A drone's arm folds at a two-part joint. When the arm is open, a hand-turned sleeve has to lock the parts together without play, and it must stay on the arm when released. Quantity: 400 a year.

Measure x outward from the hinge point along the arm. The fixed half ends in a tongue whose back is an 8° cone: radius 17.5 mm at x 15, narrowing to x 25. The moving half beside it has the same cone, 0.05 mm smaller, then a male M32 x 2 thread from x 28 to 46. From there on the arm is a plain carbon tube, 28 mm in diameter. A body fairing ends at x 11.

The joint carries up to 31 N m of bending in flight, with vibration from the rotor. Crews work it in wet gloves, at -20 to 50 °C, and no tool may be needed.

Play at this joint is magnified at the rotor, so the sleeve closes on a taper. Its bore has the same 8° cone, followed by the M32 x 2 thread. Screwing it toward the body wedges the tongue against the moving half.

It runs from x 12 to 54, 1 mm clear of the fairing. After 21 mm of travel, ten and a half turns, it leaves the thread and slides along the tube, well clear of the tongue. That is slow, but a fine thread on a slim cone holds without a catch.

Against vibration, an O-ring sits in a groove at x 50 and drags on the tube, squeezed by 0.3 mm.

The outside is 40 mm across, with 28 shallow flutes for wet gloves, and tapers at its outer end. Over the thread at least 3.5 mm of wall remains. Everything but the flutes is round, so it is turned from 6061-T6 bar and anodised all over. Thread and cone are not masked: both halves of the joint are aluminium too, and bare aluminium would gall on them. The thread is cut with room for the film, and lightly greased.

The part in build123d (millimetres):

```python
"""Lock sleeve. Screws toward the body until its slender cone wedges the middle of the fixed half's tongue against the moving half."""

import math
from build123d import *

TUBE_D = 28
LOCK_R = 17.5
LOCK_CONE = 8
CONE_START = 15
THREAD_D = 32
KNUCKLE_END = 46
SLEEVE_R = 20
SLEEVE_START = 12
SLEEVE_END = 54
SLEEVE_TAPER = 6
SLEEVE_PLAY = 0.1
DRAG_X = 50
DRAG_GROOVE_W = 2
DRAG_GROOVE_DEPTH = 1.2
FLUTES, FLUTE_D, FLUTE_DEPTH, FLUTE_START = 28, 6.35, 0.5, 18


def tan(angle):
    return math.tan(math.radians(angle))


ALONG_X = Rot(0, 90, 0)


def polygon(points):
    """A polygon that faces up, whichever way round its points run."""
    area = sum(a[0] * b[1] - a[1] * b[0] for a, b in zip(points, [*points[1:], points[0]]))
    return Face(Wire.make_polygon([(*p, 0) for p in (points if area > 0 else points[::-1])]))


def turned(points, axis=Axis.Z):
    """A solid of revolution from (radius, place along the axis) points."""
    with BuildPart() as part:
        with BuildSketch(Plane.XZ) as profile:
            add(polygon(points if axis == Axis.Z else [(along, r) for r, along in points]))
        revolve(profile.sketch, axis)
    return part.part


def peg(frame, d, start, end):
    """A cylinder along a frame's z."""
    return Solid.make_cylinder(d / 2, end - start, Plane(frame * Pos(0, 0, start)))


SLEEVE_BORE = [(LOCK_R + SLEEVE_PLAY + 0.5, SLEEVE_START), (LOCK_R + SLEEVE_PLAY, SLEEVE_START + 0.5), (LOCK_R + SLEEVE_PLAY, CONE_START - SLEEVE_PLAY / tan(LOCK_CONE)),
               (THREAD_D / 2, CONE_START + (LOCK_R - THREAD_D / 2) / tan(LOCK_CONE)), (THREAD_D / 2, KNUCKLE_END - 3), (THREAD_D / 2 + 0.2, KNUCKLE_END - 3),
               (THREAD_D / 2 + 0.2, KNUCKLE_END + 1), (TUBE_D / 2 + 0.25, KNUCKLE_END + 1), (TUBE_D / 2 + 0.25, SLEEVE_END)]
DRAG_GROOVE_D = TUBE_D + 2 * DRAG_GROOVE_DEPTH
SLEEVE_SKIN = [(SLEEVE_R - 3.5, SLEEVE_END), (SLEEVE_R, SLEEVE_END - SLEEVE_TAPER), (SLEEVE_R, SLEEVE_START + 0.6), (SLEEVE_R - 0.6, SLEEVE_START)]

with BuildPart() as part:
    add(turned([*SLEEVE_BORE, *SLEEVE_SKIN], Axis.X))
    add(peg(Pos(DRAG_X, 0, 0) * ALONG_X, DRAG_GROOVE_D, -DRAG_GROOVE_W / 2, DRAG_GROOVE_W / 2), mode=Mode.SUBTRACT)
    with BuildSketch(Plane.YZ.offset(FLUTE_START)) as flutes:
        with PolarLocations(SLEEVE_R - FLUTE_DEPTH + FLUTE_D / 2, FLUTES):
            Circle(FLUTE_D / 2)
    extrude(flutes.sketch, SLEEVE_END, mode=Mode.SUBTRACT)

result = part.part
```
